Every motor controller on a spraying drone carries a status light, seen by an operator some metres away. The light comes out of a slot, 3.4 by 23.4 mm, in the flat outer face of the controller's metal case, and this part covers the slot, spreads the light and keeps water out. From the slot's centreline the case's edge is 6.4 mm to one side and its first cooling fin 9.6 mm to the other. The fins are 13 mm high, and nothing should stand above them. Along the slot the face is 61 mm long with rounded corners. The part is bonded on and meets sun, knocks in transport and chemical mist. 240,000 are needed a year.

Light must leave sideways as well as straight out, so a flat window level with the case won't do: the fins beside it would hide it. I make a hollow bar that stands as high as the fins, 13 mm, and glows on all sides. With clear, smooth walls it wouldn't: they would let the light pass straight on, and from the side the bar would look dark. So the mould's core gets a matt, spark-eroded finish of about Ra 2 microns, and the whole hollow scatters the light.

It is 12 mm wide and 54 mm long, which keeps it inside the case's edge and leaves 3.6 mm to the first fin. The hollow is 11.2 mm deep and spans the whole slot with room to spare. That leaves a wall of 1.8 mm, and the same width all round the foot for the adhesive.

Clear polycarbonate takes knocks from branches and straps, but it fails the other two needs: sun yellows it, and the solvents in crop sprays craze and crack it. I have the lens moulded in a UV-stabilised transparent polyamide (PA PACM12) instead, which is tough too and withstands both. All sides taper by 2 degrees, inside and out, so the part leaves a simple two-plate mould at this volume, and comes off the matt core without scuffing. The outer top edges are rounded at 2 mm.

The model, in build123d:

```python
"""Arm lamp lens, moulded in UV-stabilised transparent polyamide (PA PACM12)."""

from build123d import *

DRAFT = 1
CUT = Mode.SUBTRACT
ESC_FIN = 13


def outline(points, r=0):
    """A closed sketch through the points, its corners rounded by r."""
    points = list(points)
    if sum(a[0] * b[1] - a[1] * b[0] for a, b in zip(points, points[1:] + points[:1])) < 0:
        points.reverse()
    face = Face(Wire.make_polygon(points))
    return face.fillet_2d(r, face.vertices()) if r else face


def rect(x0, x1, y0, y1, r=0):
    return outline([(x0, y0), (x1, y0), (x1, y1), (x0, y1)], r)


def oblong(w, h, r=0, x=0, y=0):
    return rect(x - w / 2, x + w / 2, y - h / 2, y + h / 2, r)


def prism(sketch, a, b, axis="Z", draft=DRAFT):
    """The sketch, in (x, y), (x, z) or (y, z), drawn along the axis from a to b; it narrows toward b by the draft."""
    plane, sign = {"X": (Plane.YZ, 1), "Y": (Plane.XZ, -1), "Z": (Plane.XY, 1)}[axis]
    sketch = sketch if sketch.normal_at().Z > 0 else -sketch
    solid = Solid.extrude(sketch, (0, 0, abs(b - a)))
    if draft:
        solid = solid.draft([f for f in solid.faces() if abs(f.normal_at().Z) < 0.1], Plane.XY, draft)
    solid = solid.mirror(Plane.XY) if (b - a) * sign < 0 else solid
    return solid.moved(plane.location * Pos(0, 0, a * sign))


def pad(sketches, a, b, axis="Z", draft=DRAFT, mode=Mode.ADD):
    add([prism(s, a, b, axis, draft) for s in (sketches if isinstance(sketches, list) else [sketches])], mode=mode)


def pocket(sketches, a, b, axis="Z", draft=DRAFT):
    pad(sketches, a, b, axis, draft, CUT)


with BuildPart() as lens:
    pad(oblong(12, 54, 3), 0, ESC_FIN, draft=2)
    fillet(lens.edges().group_by(Axis.Z)[-1], 2)
    pocket(oblong(8.4, 50.4, 1.2), 0, ESC_FIN - 1.8, draft=2)  # matt, about Ra 2 microns, to scatter the light

result = lens.part
```
